- A round circuit board reads the strain gauges of a steel torque sensor in a robot joint. Its underside has bare vias and tracks, which must not touch the steel hub that it is screwed to.
- Datum: the hub's front face and axis.
- Hub face: 53 mm across, bore 20 mm, with eight open M8 threads on a 40 mm circle.
- The board, 60 mm across with a 15 mm hole, must lie 0.25 mm above the datum, so that it rests level with the gauges' solder tabs.
- The gauges begin 28 mm from the axis.
- Two M2 screws at 15 mm radius, at 22.5 and 202.5 degrees, hold the board.
- A rubber bush in the board's hole stands 0.8 mm out below it, up to 15.7 mm across.
- 3.3 V; warm, dry, no movement.
- 600 a year.

The gap is given, so the insulator also serves as the spacer: polyester film 0.25 mm thick, which hardly creeps under two small screws and doesn't take up damp. A lacquer on the board could be scratched through by the edges of the M8 threads.

The film is 54 mm across, 0.5 mm past the hub's edge all round, so no track can reach the steel there. That still leaves 1 mm to the gauges.

Inside, its hole is 16 mm. The film reaches 2 mm over the edge of the hub's bore and clears the bush, which would otherwise lift it.

Two 2.4 mm holes let the M2 screws through and keep the film from turning. The eight threads stay covered.

Cut by laser from sheet, it needs no tool.

The part in CadQuery (millimetres):

```python
"""Board insulator 32. A film that keeps the sensor board's vias and tracks off the torque sensor's steel hub."""

import cadquery as cq

CLEARANCE = {2: 2.4, 2.5: 2.9, 3: 3.4, 4: 4.5, 5: 5.5, 6: 6.4, 8: 8.4}
INSULATOR = 0.25
BUSHES = {"Main line bush": (15, 5.2), "Harness bush": (15, 4.8), "Wrist bush": (7, 4.8), "Tool line bush": (7, 2.4)}  # the board's hole, and bore

boss_n = 8
window_r, window_w = 33.5, 13
sensor_screw_r = 15
bush = "Harness bush"
land_r = window_r - window_w / 2 - 0.5

film = (
    cq.Workplane("XY")
    .circle(land_r + 0.5)
    .circle(BUSHES[bush][0] / 2 + 0.5)
    .polarArray(sensor_screw_r, 180 / boss_n, 360, 2)
    .circle(CLEARANCE[2] / 2)
    .extrude(INSULATOR)
)

result = film
```
